A 100 g breaker hooks over the upper lip of a 35 mm hat rail. This part must catch the lower lip, give way when the unit is pressed on, and return by itself. On a vertical rail it must keep the unit from sliding.

Heights are below the rail's middle, depths behind the face on which the lip rests. The lip is 1 mm thick and its edge is at 17.5 mm.

The part slides in a case groove, 1.1 to 4.15 mm deep:
- 8.4 mm wide down to 20.6 mm; between 16.7 and 20 mm this stretch is open forward to depth 0.45 mm
- 15 mm wide to 24.6 mm
- 12.8 mm wide to 34.1 mm
- then 45-degree ramps narrow it to 7.6 mm at 36.7 mm

The case ends at 37.5 mm and a wiring duct begins at 47.5 mm. A flat screwdriver, 4 x 0.8 mm, pulls the part down to release the unit. Indoors, 1,000,000 a year.

Catch, return spring and pull tab can be one moulding if the plastic bends far enough. Two arms, 1.4 mm thick at the root, press on the case's ramps with 0.3 mm of preload. Full travel bends them in by 2.1 mm, a strain of about 1.5 x 1.4 x 2.1/12² = 3%. Acetal takes that; a glass-filled plastic would be near breaking. The outer corners at the arms' roots, which are stretched, are rounded by 0.4 mm: if they were sharp, the strain there could roughly double, to 6%, and an arm might crack. With the radius it is about 1.4 x 3% = 4%, which acetal takes for the few times that a unit is fitted or released. The groove leaves 0.5 mm beside the arms, so the rounds clear its stops.

A crossbar, 2.2 mm high, moves in the 4 mm high wide part of the groove, which sets the travel at 1.8 mm. At its upper stop the nose would reach 1.65 mm behind the lip, so that travel frees it. A bevel on its rear edge, 2 mm high, lets the lip push the clip down as the unit goes on.

On the nose's front a wedge rises 0.6 mm over 2.2 mm. It narrows the gap for the 1 mm lip from 1.2 to 0.6 mm, so the arms jam it against the lip. Its grip on a vertical rail is to be tested.

The tab ends 4.5 mm outside the case and has a 4.4 x 1.6 mm slot for the screwdriver.

CAD program (FreeCAD, mm):

```python
"""Rail clip. Drawn as seen from the wall. Its two arms ride on ramps in the case and push it back up.

Y points up from the rail's middle. Z points to the wall; Z = 0 lies 1.2 mm behind the face on which the lip rests.
"""

import math

import FreeCAD as App
import Part
from FreeCAD import Vector


def symmetric(corners):
    """The corners, followed by their mirror images across Y."""
    return corners + [(-x, *rest) for x, *rest in reversed(corners) if x]


SIDE = 8.8
FOOT = -19.3
RAIL = 17.65
WALL = 1.3
FLOOR = SIDE - WALL
CLIP_T, CLIP_END, CLIP_TAB = 2.8, -42, 3.5
CLIP_NOSE, CLIP_TRAVEL, CLIP_BAR = 4, 1.8, (FOOT - WALL, FOOT - WALL - 2.2)
CLIP_TIP, WEDGE_L, WEDGE_H = CLIP_TRAVEL - RAIL, 2.2, 0.6
CLIP_ARM = [(5.9, CLIP_BAR[1], 0.4), (5.9, -33.6), (6.4, -34.4, 0.5), (4.9, -35.9, 0.3), (4.5, CLIP_BAR[1], 0.8), (2, CLIP_BAR[1], 0.8)]


def outline(corners):
    """A face through corners (x, y) or (x, y, radius)."""
    points = [Vector(corner[0], corner[1], 0) for corner in corners]
    count = len(points)
    bends = []
    for i, (x, y, *radius) in enumerate(corners):
        point = points[i]
        if radius:
            r = radius[0]
            back = (points[i - 1] - point).normalize()
            ahead = (points[(i + 1) % count] - point).normalize()
            half = back.getAngle(ahead) / 2
            setback = r / math.tan(half)
            middle = point + (back + ahead).normalize() * (r / math.sin(half) - r)
            bends.append((point + back * setback, middle, point + ahead * setback))
        else:
            bends.append((point,))

    edges = []
    for i, bend in enumerate(bends):
        if len(bend) == 3:
            edges.append(Part.Arc(*bend).toShape())
        edges.append(Part.LineSegment(bend[-1], bends[(i + 1) % count][0]).toShape())
    return Part.Face(Part.Wire(edges))


def nose_prism(corners):
    """A prism as wide as the nose, with a side profile through corners (y, z)."""
    points = [Vector(-CLIP_NOSE, y, z) for y, z in corners]
    return Part.Face(Part.makePolygon(points + points[:1])).extrude(Vector(2 * CLIP_NOSE, 0, 0))


top, bottom = CLIP_BAR
clip = outline(symmetric([(CLIP_NOSE, CLIP_TIP), (CLIP_NOSE, top), (FLOOR - 0.2, top), (FLOOR - 0.2, bottom), *CLIP_ARM,
                          (CLIP_ARM[-1][0], -36), (CLIP_TAB, -37.3), (CLIP_TAB, CLIP_END, 1)])).extrude(Vector(0, 0, CLIP_T))
clip = clip.cut(Part.makeBox(4.4, 1.6, CLIP_T + 2, Vector(-2.2, CLIP_END + 2.1 - 0.8, -1)))
clip = clip.cut(nose_prism([(CLIP_TIP, CLIP_T - 2.3), (CLIP_TIP, CLIP_T), (CLIP_TIP - 2, CLIP_T)]))
wedge = nose_prism([(CLIP_TIP, 0), (CLIP_TIP - WEDGE_L, 0), (CLIP_TIP - WEDGE_L, -WEDGE_H)])

result = clip.fuse(wedge).removeSplitter()
Part.show(result)
```
